- Keeps a track from walking sideways off its front wheel; one ring on each side, 40 a year.
- Datum: the wheel's axis and the track's middle plane.
- The track lies on a 70 mm drum. It is 10 mm thick, and its cleats end 25 mm from the middle plane at the drum; from there their ends slope inward at 45° to the outer face.
- The ring's inner face sits 26 mm out, on seven 6 mm round spacers with M3 screws, equally spaced on a 60 mm circle.
- It must not reach past the track's outer face, at 45 mm radius, or it would touch the ground on a climb.
- An axle nut in the centre must stay open to a socket.
- A hex key must pass through to an adjusting screw about 37 mm from the axis.
- Load: light rubbing from the cleat ends, no drive torque. Dry grit.

A flat ring is enough, because it only has to stand beside the cleat ends. I laser-cut it from 1.5 mm aluminium sheet and tumble it, which takes the sharp edge off where the track rubs.

An 86 mm outside stands 8 mm above the drum. Only the foot of a cleat's sloping end can touch the ring, so the track would have to lift about 8 mm before it slipped over. The rim still stays 2 mm inside the track's outer face.

The 59 mm bore leaves the axle nut open. That bore almost coincides with the 60 mm screw circle, so each of the seven screws gets a 9 mm round lug reaching inward, blended with 2 mm fillets.

Twenty-four holes of 7.5 mm on a 37.2 mm radius let the key through. With that many, a small turn of the wheel always brings one over the screw. They leave about 2 mm of metal to the rim and 2.2 mm between neighbours, enough for a part that carries only rubbing.

The part in build123d (millimetres):

```python
"""Idler ring. Z is the wheel's axis and points outward; z = 0 is the inner face, 26 mm from the track's middle plane."""

import math
from build123d import *

M3_CLEAR = 3.4
RING_T = 1.5
RING_BORE = 59
RING_LUG_D = 9
IDLER_RING_D = 86
RING_HOLES = 24
RING_HOLE_D = 7.5
RING_HOLE_EDGE = 5.8
RING_SCREWS = 7
RING_SCREW_CIRCLE = 60
diameter = IDLER_RING_D

with BuildPart() as ring:
    with BuildSketch() as face:
        Circle(diameter / 2)
        Circle(RING_BORE / 2, mode=Mode.SUBTRACT)
        with PolarLocations(RING_SCREW_CIRCLE / 2, RING_SCREWS):
            Circle(RING_LUG_D / 2)
        fillet([v for v in face.vertices() if abs(math.hypot(v.X, v.Y) - RING_BORE / 2) < 0.01], 2)
        with PolarLocations(RING_SCREW_CIRCLE / 2, RING_SCREWS):
            Circle(M3_CLEAR / 2, mode=Mode.SUBTRACT)
        with PolarLocations(diameter / 2 - RING_HOLE_EDGE, RING_HOLES):
            Circle(RING_HOLE_D / 2, mode=Mode.SUBTRACT)
    extrude(amount=RING_T)

result = ring.part
```
